- Carries a safety laser scanner at the height where it sees out through a slot in the carrier's cover.
- Datum: top of an 8 mm steel frame plate, at the scanner's vertical axis.
- Scanner: 0.6 kg, base 80 × 80, to stand 52 above the plate; M5 threads in its base at ±28 across, ±20 along.
- Frame plate: 5.5 mm holes at ±65 across, ±12 along. Once the cover is on, they can be reached only from below. The rear plate ends 120 to each side, the front one further out; on both, a 4 mm upright web of the frame stands 103 to each side.
- The scan plane must stay level while the carrier crosses sills.
- Indoors. Two per carrier, 300 a year.

A single bent sheet replaces four posts and keeps the scanner's base flat: a hat section with its top face 52 mm above the plate. It is laser-cut from 3 mm S235 and bent four times at 3 mm radius.

The two uprights stand 90 apart inside, so they lie outside the scanner's screws at ±28 and leave room for a driver beneath the top. The hat is 60 long, which covers both screw rows at ±20. The scanner is screwed on from below at the bench, and the pair then goes in as one unit.

The feet reach out to ±78. Their fixing screws come up through the frame plate, so the thread has to be in the foot. Three millimetres hold fewer than four turns of M5, and in soft steel; clinch nuts at ±65, ±12 hold hardly more turns, but in hardened steel, and the nuts can't turn.

CAD program (FreeCAD, mm):

```python
"""Scanner bracket."""

import FreeCAD as App
import Part
from FreeCAD import Vector

CLEAR = {3: 3.4, 4: 4.5, 5: 5.5, 6: 6.6, 8: 9}
CLINCH = {4: (5.4, 7.9), 5: (6.4, 8.7)}  # self-clinching nuts: hole, body
CASTER_PLATE_T = 8
CASTER_H = 105
TRAY_T = 3
SCANNER_Z = 165
SCANNER_HOLES = (28, 20)
HAT_W, HAT_FOOT, HAT_L, HAT_HOLES = 90, 78, 60, (65, 12)
CASTER_PLATE_TOP = CASTER_H + CASTER_PLATE_T


def four(x, y):
    return [(a, b) for b in (-y, y) for a in (-x, x)]


HAT_FEET = four(*HAT_HOLES)


def through(shape, points, z, d, reach=8):
    """Holes through the wall that lies at height z, one at each point."""
    return shape.cut([Part.makeCylinder(d / 2, 2 * reach, Vector(x, y, z - reach)) for x, y in points])


def bent(points, t, radius):
    """A bent sheet seen along its bends: points lie on one face, the metal to their left. One inside radius for all bends."""
    line = [Vector(x, 0, z) for x, z in points]
    ways = [(b - a).normalize() for a, b in zip(line, line[1:])]
    left = [Vector(-w.z, 0, w.x) for w in ways]
    sides, starts, ends = [], [], []
    for offset in (0, t):
        side = []
        start = line[0] + left[0] * offset
        starts.append(start)
        for p, a, b in zip(line[1:], left, left[1:]):
            # distance from the line to the bend's centre, positive to the left
            reach = radius + t if a.cross(b).y < 0 else -radius
            centre = p + (a + b) * (reach / (1 + a.dot(b)))
            first, middle, last = [centre - n * (reach - offset) for n in (a, (a + b).normalize(), b)]
            side.append(Part.LineSegment(start, first).toShape())
            side.append(Part.Arc(first, middle, last).toShape())
            start = last
        end = line[-1] + left[-1] * offset
        side.append(Part.LineSegment(start, end).toShape())
        ends.append(end)
        sides.append(side)
    near, far = sides
    outline = near + [Part.LineSegment(*ends).toShape()] + far[::-1] + [Part.LineSegment(*starts).toShape()]
    return Part.Face(Part.Wire(outline))


web, under = HAT_W / 2, SCANNER_Z - CASTER_PLATE_TOP - TRAY_T
section = bent([(-HAT_FOOT, 0), (-web, 0), (-web, under), (web, under), (web, 0), (HAT_FOOT, 0)], TRAY_T, TRAY_T)
part = section.translated(Vector(0, -HAT_L / 2, 0)).extrude(Vector(0, HAT_L, 0))
part = through(part, HAT_FEET, 0, CLINCH[5][0])
part = through(part, four(*SCANNER_HOLES), under, CLEAR[5])

result = part
Part.show(result)
```
